A drone's motor stands on the 3.5 mm roof of a nylon pod. This part lies under the roof and takes the pull of the fasteners, so that the nylon does not creep away. Datum: motor axis; −x points along the arm to the hub.

- The motor has four M3 threads on a 32 mm circle, at 45° to the arm. Each fastener pulls with 1.4 kN; peak thrust is 51 N.
- Pressure on the nylon: at most 5 MPa. The roof has a 20.4 mm hole in the middle.
- Motor leads come down through a roof slot, 6 mm along x by 13 mm, centred at x = −24. They lie close under the part and must not chafe.
- The shaft's retaining clip, within 14.1 mm diameter, stays in reach from below.
- Three bosses reach in to radius 26.6.
- 240 a year.

Spreading 4 × 1.4 kN = 5.6 kN at no more than 5 MPa takes at least 1120 mm² of contact.

A disc of 48 mm stays clear of the bosses. Less its rounded edge, the flat for the leads, the roof's middle hole and plain screw holes, it would press on about 1325 mm² of nylon: 4.2 MPa on average.

The pull would not be shared evenly, though. By the usual rule for washers, the load widens by 1.6 times the thickness: from the head's 6.7 mm to 9.9 mm. Less the screw hole that is 68 mm², and 1.4 kN would press on it with about 21 MPa, four times what is allowed. A plate thick enough would foul the leads. So the pod's designer is asked to open the roof's four screw holes to 6 mm for steel sleeves, 3.4 mm inside and as long as the roof is thick, 3.5 mm. They are pressed in, and no nylon may stand proud of their ends. They carry the pull from plate to motor on 19 mm² each, at 73 MPa, and the nylon can't creep away from under it. The nylon is left with the peak thrust: 13 N at each screw, on the 49 mm² round its sleeve, is 0.3 MPa. Without the sleeves the limit is missed, so no motor may be mounted before the roof has them.

It is 2 mm aluminium 6061-T6, laser-cut and anodised. The four 3.4 mm holes are countersunk to 6.7 mm in a drilling jig. The cone is 1.65 mm deep, so it fits in the thickness, and the screw heads end flush where the leads lie.

For the leads, the disc is cut off straight at x = −21, the inner edge of the roof's slot. A notch of the slot's size would end at the rim in two pointed corners, on which the leads could chafe, and its straight sides, 0.1 mm long, would leave no room to round them. The flat's corners are rounded to 2 mm. The laser leaves sharp edges, so the whole outline is rounded to 0.5 mm, on both faces, before anodising. A 16 mm hole in the middle leaves the shaft's clip in reach.

The part in build123d (millimetres):

```python
"""Motor plate. Lies under the pod's roof and takes the pull of the motor's screws, which steel sleeves in the roof carry on to the motor."""

import math
from build123d import *

CLEAR = {2.2: 2.5, 2.9: 3.2, 3: 3.4, 4: 4.5, 5: 5.5}
LEAD_SLOT = (-24, 6, 13)  # way of the phase leads and their MR30 plug: place, length, width
MOTOR_PLATE_D, MOTOR_PLATE_T = 48, 2  # the motor's screws clamp the roof between this plate and the base
MOTOR_SCREWS = [(16 * math.cos(math.radians(a)), 16 * math.sin(math.radians(a))) for a in range(45, 360, 90)]
BEARING_D = 16
FLAT_CORNER, EDGE_ROUND = 2, 0.5  # the leads must not chafe on the outline
UP = (Align.CENTER, Align.CENTER, Align.MIN)
CUT = Mode.SUBTRACT
Z = Vector(0, 0, 1)


def boss(d, start, way, length, mode=Mode.ADD):
    with Locations(Plane(start, z_dir=way)):
        Cylinder(d / 2, length, align=UP, mode=mode)


def hole(d, start, way, depth, lead=0.0):
    """A hole from start along way, with a lead-in chamfer if one is given."""
    boss(d, start, way, depth, CUT)
    if lead:
        with Locations(Plane(start, z_dir=way)):
            Cone(d / 2 + lead, d / 2, lead, align=UP, mode=CUT)


MOTOR_COUNTERSINK = 6.7


def motor_plate_plan():
    with BuildSketch() as sketch:
        Circle(MOTOR_PLATE_D / 2)
        Circle(BEARING_D / 2, mode=CUT)
        with Locations((LEAD_SLOT[0], 0)):
            Rectangle(LEAD_SLOT[1], MOTOR_PLATE_D, mode=CUT)  # a flat at the slot's inner edge
    return sketch.sketch


with BuildPart() as plate:
    extrude(motor_plate_plan(), MOTOR_PLATE_T)
    fillet(plate.edges().filter_by(Axis.Z).sort_by(Axis.X)[:2], FLAT_CORNER)
    fillet([edge for face in plate.faces().filter_by(Axis.Z) for edge in face.outer_wire().edges()], EDGE_ROUND)
    for x, y in MOTOR_SCREWS:
        hole(CLEAR[3], (x, y, 0), Z, MOTOR_PLATE_T, (MOTOR_COUNTERSINK - CLEAR[3]) / 2)

result = plate.part
```
